Six buttons on a robot's side release its brakes one by one. Pressed by mistake, one lets an axis drop. This guard prevents that.
- Buttons: rubber caps 14 mm across that stand 4 mm out of a flat steel cover, in one row at 19 mm pitch.
- Cover: 3 mm thick, with M4 threads on the row's line, 64.6 mm either side of its middle.
- Neighbours: 5.5 mm screw heads stand 17 mm to one side of the row, 57 mm above and below its middle.
- A bare fingertip must still work each button, but a hand, a knee or a leaning tool must not.
- People brush past it, so no sharp edges.
- 1,500 a year.

If the caps lie below a surface, only a fingertip can reach them. So the guard is a flat plate with a hole round each button, and no moving flap.

The plate is 8 mm thick and the caps stand 4 mm high, so each lies 4 mm down in its well. The wells are 15 mm, half a millimetre clear of the cap all round. At 19 mm pitch that leaves 4 mm webs, enough to keep a finger on one button at a time.

The plate is 26 mm wide. Its edge is then 13 mm from the row, and the nearby screw heads begin at 14.25 mm. Its length of 144.4 mm carries the two M4 screws beyond the last wells. The corners have 10 mm radii.

Everything is a through cut in one flat sheet, which suits the laser; only the two 4.5 mm screw holes are drilled. Aluminium is easy to cut at this thickness and does not rust if the paint chips. Tumbling takes the edges off before powder coating.

CAD program (CadQuery, mm):

```python
"""Button guard. The row of buttons runs along y at x = 14, with its middle at y = 0; the nearby screw heads are at x = 31, and z = 0 lies on the cover."""

import cadquery as cq

CLEARANCE = {3: 3.4, 4: 4.5, 5: 5.5, 6: 6.6, 8: 9, 10: 11, 12: 13.5, 16: 17.5}

BUTTON_U, BUTTON_PITCH = 14, 19
BUTTONS = [(BUTTON_U, BUTTON_PITCH * (k - 2.5)) for k in range(6)]
GUARD_T, GUARD_SCREWS = 8, [(BUTTON_U, way * 3.4 * BUTTON_PITCH) for way in (-1, 1)]

guard = (
    cq.Workplane("XY")
    .center(BUTTON_U, 0)
    .rect(26, 7.6 * BUTTON_PITCH)
    .extrude(GUARD_T)
    .edges("|Z")
    .fillet(10)
    .faces(">Z")
    .workplane(origin=(0, 0, 0))
    .pushPoints(BUTTONS)
    .hole(15)
    .pushPoints(GUARD_SCREWS)
    .hole(CLEARANCE[4])
)

result = guard
```
